- Job: the handle of a plug-in optical module. Swung forward and down by a finger, it drives a release slider; then the module is pulled out by it with up to 12.5 N.
- Datum: x from the cage stop into the cage, z from the shell's underside, y from the centre line; mm.
- Pivot: grooves 0.9 wide across the nose at x -6.2, z 0.2, closed from below.
- Slider, on the centre line under the nose: must move at least 2.7 rearward in a 90° swing, and be drawn back. The track's roof is at z 0.65; its underside is open at z -2.
- Nose: front face x -9, port openings out to y ±5.53. Outside y ±5.75 its underside is notched up to z 0.7, from the front face to just behind the pivot, for the handle's lower arms; a 0.5 bevel takes the notches up to z 1.2 at the front face, and at the arms' bends into the pivot they reach in to y ±5.35. Nothing may be wider than 14.
- At rest, the crossbar's sleeve (1.3 x 9.3) must stay above z 9. Two pips, tops at z 9.55, rear faces at x -6.4, y ±5.05, have to hold it there.
- 300,000 a year.

One wire can be handle, pivot and crank at once, so this is a single bent piece of spring-hard 301 stainless, made on a wire former and stress-relieved. The wire is 0.8, which runs in the 0.9 grooves. With 12.5 N spread over the middle 9.3 mm, the crossbar sees about 500 MPa; 0.6 wire would see some 1,190.

The legs are 12.7 apart on centres. That clears the ports by 0.4 a side and makes 13.5 over all.

Both ends are cranked 2 mm off the pivot and lean 44° forward at rest, so a 90° swing carries them 2.8 mm rearward, nearly evenly about the lowest point. They dip 0.2 below the track's underside on the way. At 135° the crank lies against the track's roof and stops the swing.

The crossbar rests at z 9.75, its underside 0.2 below the pips' tops, and springs over them. Every bend has the same 1.2 radius, for one forming tool.

The model, in CadQuery:

```python
"""Bail."""

import cadquery as cq
from math import cos, radians, sin

NOSE = 9
AXIS_Z = 4
LATCH_ROOM = 5.1  # over the axis, free for the plugs' latches where they rise out of their windows
WIRE = 0.8
BEND_R = 1.2
BAIL_W = 12.7
PIVOT_X, PIVOT_Z, LEG_X, KNEE_Z = -6.2, 0.2, -NOSE - WIRE / 2, 8.7
GRIP_D = 1.3
GRIP_X, GRIP_Z = -6.1, AXIS_Z + LATCH_ROOM + GRIP_D / 2
CRANK, CRANK_LEAD, CRANK_W, JOG_W, END_GAP = 2, 44, 4.6, 6.5, 1.2  # both ends are cranked, and lean so many degrees forward
CRANK_X, CRANK_Z = PIVOT_X - CRANK * sin(radians(CRANK_LEAD)), PIVOT_Z - CRANK * cos(radians(CRANK_LEAD))


def bail_path():
    """The wire's corners, from one half of the crank over the top to the other."""
    y = BAIL_W / 2
    half = [(CRANK_X, END_GAP / 2, CRANK_Z), (CRANK_X, CRANK_W / 2, CRANK_Z), (PIVOT_X, JOG_W / 2, PIVOT_Z), (PIVOT_X, y, PIVOT_Z),
            (LEG_X, y, 0), (LEG_X, y, KNEE_Z), (GRIP_X, y, GRIP_Z)]
    return half + [(x, -y, z) for x, y, z in half[::-1]]


corners = bail_path()
path = cq.Wire.makePolygon([cq.Vector(*p) for p in corners]).fillet(BEND_R)

result = (
    cq.Workplane(cq.Plane(origin=corners[0], normal=(0, 1, 0)))
    .circle(WIRE / 2)
    .sweep(path, transition="transformed")
)
```
